A range sensor looks out diagonally through the rounded corner of a painted aluminium frame. The part between sensor and frame is yours; a machine has three, so 360 a year.

Distances run outward from the axis of the corner. The frame is 2 mm thick, with its inner face at 40 mm and its outer face at 42. The opening is an upright oval 68 mm high. Its side walls are radial: it is 41.7 mm wide at the inner face and 43.8 at the outer.

The sensor has an oval nose, 56.4 x 30.4 mm and 11 mm long, on a 3 mm plate with two 3.4 mm holes 72 mm apart. Its face should lie slightly behind the frame's surface.

The edge of a glass pane passes close by, 27.7 mm out and 22.1 mm to one side of the opening's middle. Leave it at least 2 mm. No fasteners may show.

The part meets a curved wall on one side and a flat sensor on the other, so I print it in PA12 powder and paint it with the look of the frame.

A flange 92 mm high and 44 wide is curved to the 40 mm inner face and bonded there. From it an oval of 67 x 41 mm passes through the opening and ends at 43 mm, 1 mm proud, so it lines the cut edge. An inner opening of 57 x 31 mm takes the sensor's nose with 0.3 mm all round.

The flat back lies at 26 mm. With the sensor's plate against it, an 11 mm nose ends at 37 mm, 5 behind the frame's surface. Two 2.3 mm pilot holes, 72 mm apart and 9 deep, take tapping screws from behind.

A square back edge would all but touch the glass. A 5 mm chamfer round the back leaves it 2.4 mm.

CAD program (CadQuery, mm):

```python
"""Oval bezel. z runs outward from the axis of the frame's corner."""

import cadquery as cq

SHEET_T = 2
PILOT = 2.3  # for 2.9 tapping screws
CORNER_R = 42
OVAL_W = 44
OVAL_H = 68
OVAL_CHAMFER = 5  # keeps the back of a corner bezel off the edge of the glass
SIDES = (1, -1)  # upper, lower


def level(z):
    return cq.Workplane("XY", origin=(0, 0, z))


def barrel(r):
    """A cylinder about the axis of the frame's corner."""
    return cq.Workplane("XZ").circle(r).extrude(OVAL_H, both=True)


inner = CORNER_R - SHEET_T

body = (
    level(26)
    .box(44, OVAL_H + 24, 20, centered=(True, True, False))
    .edges("|Z")
    .fillet(8)
    .faces("<Z")
    .chamfer(OVAL_CHAMFER)
    .intersect(barrel(inner))
)
oval = level(26 + OVAL_CHAMFER).slot2D(OVAL_H - 1, OVAL_W - 3, 90).extrude(20)
opening = level(26).slot2D(57, 31, 90).extrude(20)
pilots = level(26).pushPoints([(0, s * 36) for s in SIDES]).circle(PILOT / 2).extrude(9)

result = (
    body.union(oval)
    .intersect(barrel(CORNER_R + 1))
    .cut(opening)
    .cut(pilots)
)
```
